A hollow aluminium riser carries one axis of a dispensing robot. Both its ends are open, and dirt and fingers must be kept out. Design the closure for one end; 600 are needed a year.

Heights are from the riser's underside, widths from its centreline.

- The end face is 60 mm wide. Its main opening is 55 mm wide, from 11 to 49 mm high; below it, a channel 34 mm wide reaches down to 3 mm.
- Two M4 threads, 10 mm deep, lie at 23 mm left and right, 5.5 mm high.
- A base plate lies at height 0, and the riser's top plate overhangs the end at 49 mm.
- An earth terminal hangs 10 mm ahead of the end face.
- There is no load beyond handling. The hall is dry, and the piece is in view.

The closure only covers a hole, so a flat plate does it. It is laser-cut from 2 mm 5052 sheet, tumbled to take off the burr, and anodised. No bending or drilling is needed, because the holes are cut with the outline.

It is 60 mm wide, flush with the riser's sides, and 48 mm high. That leaves 0.5 mm to the base plate below and 0.5 mm to the overhang above, so it goes in under the overhang and never holds the riser off the base plate. But for that upper gap, it still covers the main opening and the channel below.

Two 4.5 mm holes match the threads at 23 mm each side. Both sit low, where the end face has metal thick enough for a thread. At 2 mm, plate and button heads together stand about 4 mm out, well short of the earth terminal at 10 mm. The corners are rounded to 1 mm.

CAD program (CadQuery, mm):

```python
"""Drive riser cap, drawn lying flat: x runs from the riser's centreline, y is the height from its underside."""

import cadquery as cq

CLEARANCE = {3: 3.4, 4: 4.5, 5: 5.5, 6: 6.6, 8: 9}


def pair(size, middle=0):
    return [middle - size / 2, middle + size / 2]


PLATE_T = 15
LEVEL = 72  # the riser's top, from the base plate's underside
RISER_H = LEVEL - PLATE_T
DRIVE_TOP_T = 8
DRIVE_WEB_W = 60
RISER_CAP_T, RISER_CAP_INSET, RISER_CAP_SCREW_Z = 2, 7, 5.5
HOOD_GAP = 0.5


def riser_cap_xs(web):
    return pair(web - 2 * RISER_CAP_INSET)


def riser_cap(web, top):
    height = RISER_H - top - 2 * HOOD_GAP
    return (
        cq.Workplane("XY")
        .center(0, HOOD_GAP + height / 2)
        .rect(web, height)
        .extrude(RISER_CAP_T)
        .edges("|Z")
        .fillet(1)
        .copyWorkplane(cq.Workplane("XY"))
        .pushPoints([(x, RISER_CAP_SCREW_Z) for x in riser_cap_xs(web)])
        .circle(CLEARANCE[4] / 2)
        .cutBlind(RISER_CAP_T)
    )


result = riser_cap(DRIVE_WEB_W, DRIVE_TOP_T)
```
